A spring keeps the loose toggle of a jaw crusher seated. It pushes forward on a plumb bracket that hangs under a sloping beam, and this part keeps the bracket from folding forward. The datum is the corner between the bracket's rear face and the beam's underside.

- The underside rises rearward at 30 degrees. A fillet weld with a throat of 20 mm runs along the corner and must stay clear. The part itself is welded to the bracket on both sides, with a throat of 10 mm.
- The bracket is 320 mm wide and hangs 279 mm down.
- The spring's axis is 179 mm down, at the middle of the width. Its seat, 216 mm in diameter, lies against the bracket's rear face.
- Two of these parts share the load, one on each side of the spring. It is normally 24 kN. With the nut wound right in it is 262 N/mm × 135 mm = 35 kN.
- Beam and bracket are S355. Dust, rain, and a load that varies at 250 rpm.
- 80 a year.

The spring tries to swing the bracket's lower end forward, so a brace behind it works in tension. Behind the bracket there is room only beside the spring's seat, 52 mm on each side. A plate 40 mm thick fits there, flame cut from S355, but fillet welds beside it don't: with a throat of 10 mm they reach 14 mm out on each side, 28 mm in all, and only 12 mm is left. They would foul the spring's seat. So the brace's edge along the bracket is bevelled 15 mm at 45 degrees on both sides, for groove welds that end flush with the plate. At 15 mm deep they hold the 10 mm throat even if the last few millimetres at the root don't fuse.

The top edge rises at 30 degrees to lie against the beam, over a depth of 115 mm. The brace runs 250 mm down the bracket, past the spring's axis, and narrows to 40 mm where there is little left to carry.

A 25 mm radius in the corner wouldn't clear the weld. The corner is open to 120 degrees, where a throat of 20 mm reaches 20 / cos 60° = 40 mm along both faces, 15 mm too far. The radius is therefore 45 mm, which clears the weld by 5 mm and leaves 115 − 45 = 70 mm of depth there. I count the two braces alone, without the bracket's own stiffness. Each takes 17.5 kN, 179 mm below that section: 17 500 × 179 / (40 × 70² / 6) = 96 MPa. That occurs only with the nut wound right in; at 24 kN it is 66 MPa.

The model, in build123d:

```python
"""Bracket gusset. The origin is the corner between bracket and beam; x runs rearward, y down the bracket."""

import math
from build123d import *

def tan(angle):
    return math.tan(math.radians(angle))


PLATE_T = 40
GUSSET_TOE, GUSSET_TIP, GUSSET_SNIPE = 55, 40, 55
BRACKET_GUSSET = (115, 250)
BRACKET_SNIPE = 45                          # the corner weld reaches 40 along both faces
WELD_BEVEL = 15                             # for groove welds that end flush with the plate
SEAT_SLOPE = 30
CUT = Mode.SUBTRACT


def gusset(width, height, tip=GUSSET_TIP, snipe=GUSSET_SNIPE, lean=0):
    """A gusset with its inner corner sniped to clear the weld; lean closes that corner from square."""
    toe = width * tan(lean)
    with BuildPart() as plate:
        with BuildSketch():
            Polygon((0, 0), (width, toe), (width, max(toe, 0) + GUSSET_TOE), (tip, height), (0, height), align=None)
            Circle(snipe, mode=CUT)
        extrude(amount=PLATE_T)
    return plate.part


def make_bracket_gusset():
    """Its edge along the bracket is bevelled on both sides."""
    with BuildPart() as brace:
        add(gusset(*BRACKET_GUSSET, snipe=BRACKET_SNIPE, lean=-SEAT_SLOPE))
        chamfer(brace.edges().filter_by(Axis.Y).group_by(Axis.X)[0], WELD_BEVEL)
    return brace.part


result = make_bracket_gusset()
```
